A spring-loaded pin catches a picker's raised arm when the air fails. This part hangs the pin's cylinder under the carriage.

Take the pin's axis as datum. The carriage offers a flat vertical face, parallel to the arm's side and looking away from the arm, with two M5 threads 53 above the pin: seen from outside, toward the arm, one is 4 to the left and one 20 to the right. The cylinder has a threaded nose, M14 × 1.5 and 21 long, with a body 22 across behind it; it points square to that face, toward the arm. A thin M14 nut, 7 thick, comes with it.

The arm's catch passes 8 mm from the plane of that face, on the arm's side, so this part may not stand past that plane toward the arm. The loaded arm, 7 kg, settles 3 mm onto the pin, about 11 mm from the same plane, on the arm's side. The pin's depth must be adjustable. 600 a year.

All the interfaces lie in one plane, so a flat plate does the job: 10 mm of 6061, milled as an outline with three holes.

The thickness comes from the thread. The nose screws into the plate, which sets the pin's depth, and the thin nut locks it from behind. Ten millimetres gives more than six turns of M14 × 1.5; 2 mm sheet would give little more than one. Plate and nut take 17 of the nose's 21 mm.

The load is small: 69 N at 16 mm from the plate's middle is 1.1 N m, and the full thickness carries it up to the screws.

The lower end is 28 wide, leaving 7 mm on each side of the thread. Above it the plate widens to 45 so that both M5 screws have metal round them. The plate lies wholly on the outer side of the carriage's face, away from the arm and clear of the catch.

The model, in CadQuery:

```python
"""Lock bracket. Hangs under the carriage with the drop lock. Origin at the lock's pin."""

import cadquery as cq

LOCK_SCREWS = [(4, -54), (28, -54)]
LOCK_AT = (8, -107)
LOCK_T = 10
CLEAR = {3: 3.4, 4: 4.5, 5: 5.5, 6: 6.6, 8: 9, 10: 11}


def shifted(points, du, dv):
    return [(u + du, v + dv) for u, v in points]


screws = shifted(LOCK_SCREWS, -LOCK_AT[0], -LOCK_AT[1])
(left, top), (right, _) = screws
bracket = (
    cq.Workplane("XZ")
    .polyline([(left - 10, -13), (14, -13), (14, 10), (right + 11, 28), (right + 11, top + 8), (left - 10, top + 8)])
    .close()
    .extrude(LOCK_T)
    .edges("|Y and (not >Z)")
    .fillet(8)
    .edges("|Y and >Z")
    .fillet(3)
    .faces("<Y")
    .workplane(origin=(0, 0, 0))
    .pushPoints(screws)
    .hole(CLEAR[5])
    .pushPoints([(0, 0)])
    .hole(14)
)

result = bracket
```
